The last layer of a transformer coil holds its outer winding together and guards it while the core is fitted. 2,000 are needed a year.

Requirements, from the coil's centre:
- It lies on a winding 87.5 mm wide and 157 mm deep, with corners of 34.5 mm radius. The turns are 66.4 mm high, with 3 mm strips above and below them.
- The core's outer legs stand at ±50 mm. After winding, wedges are driven 90 mm along each side between leg and coil, and need at least 5 mm of thickness.
- The coil's ends stick out of the core and give off its heat, so the cover must be thin.
- It helps to hold 2 kV from winding to core.
- Varnish must soak through it. Up to 105 °C.

Driving a wedge 90 mm along the coil is the hardest moment for this layer, so it has to resist scraping. Paper would tear. Woven glass tape doesn't, it pulls tight round the corners, and varnish soaks through its weave. It needs no tool.

I wind it to 0.5 mm. The coil is then 88.5 mm wide and 158 mm deep, and 5.75 mm is left on each side for the wedges. More tape would only hold heat in at the free ends.

The wrap covers the strips as well as the turns, 72.4 mm in all. Its edges therefore stand 3 mm past the copper at top and bottom, and no turn is exposed at the rim. Against the core's legs, the wedge adds its own thickness to the insulation. The 2 kV is to be tested on the finished coil.

The model, in build123d:

```python
"""Outer wrap."""

from build123d import *

CORE_W = 150
LEG = CORE_W / 6  # outer legs, yokes and the width of a window
TONGUE = 2 * LEG
WINDOW_H = 3 * LEG
STACK = 90
PRIMARY_BUILD, SECONDARY_BUILD = 9, 8  # the layers with 0.12 of enamel, papers of 0.13 and a tenth for bulge
LINER_T = 1
COIL_PLAY = 0.6  # under the upper yoke, so that the E-I joints always close
COIL_H = WINDOW_H - 2 * LINER_T - COIL_PLAY
FORMER_T, BARRIER_T, WRAP_T = 1, 0.5, 0.5
BORE = (TONGUE + 0.5, STACK + 0.5, 0.6)  # EI bobbin 150
FORMER = (BORE[0] + 2 * FORMER_T, BORE[1] + 2 * FORMER_T, BORE[2] + FORMER_T)
PRIMARY = (FORMER[0] + 2 * PRIMARY_BUILD, 114, 12)  # it bows at the free ends
WRAP = (PRIMARY[0] + 2 * (BARRIER_T + SECONDARY_BUILD + WRAP_T), 158, 35)
SECONDARY = (WRAP[0] - 2 * WRAP_T, WRAP[1] - 2 * WRAP_T, WRAP[2] - WRAP_T)
LEAD_R, LEAD_HOLE = 1.5, 4  # a lead and its way through the margin


def rounded(size):
    with BuildSketch() as outline:
        RectangleRounded(*size)
    return outline.sketch


inside = rounded(SECONDARY)
outside = rounded(WRAP)
height = COIL_H
leads = ()

with BuildPart() as layer:
    with BuildSketch():
        add(outside)
        add(inside, mode=Mode.SUBTRACT)
        for x, y, _ in leads:
            with Locations((x, y + LEAD_R - LEAD_HOLE / 2)):
                Circle(LEAD_HOLE / 2, mode=Mode.SUBTRACT)
    extrude(amount=height / 2, both=True)

result = layer.part
```
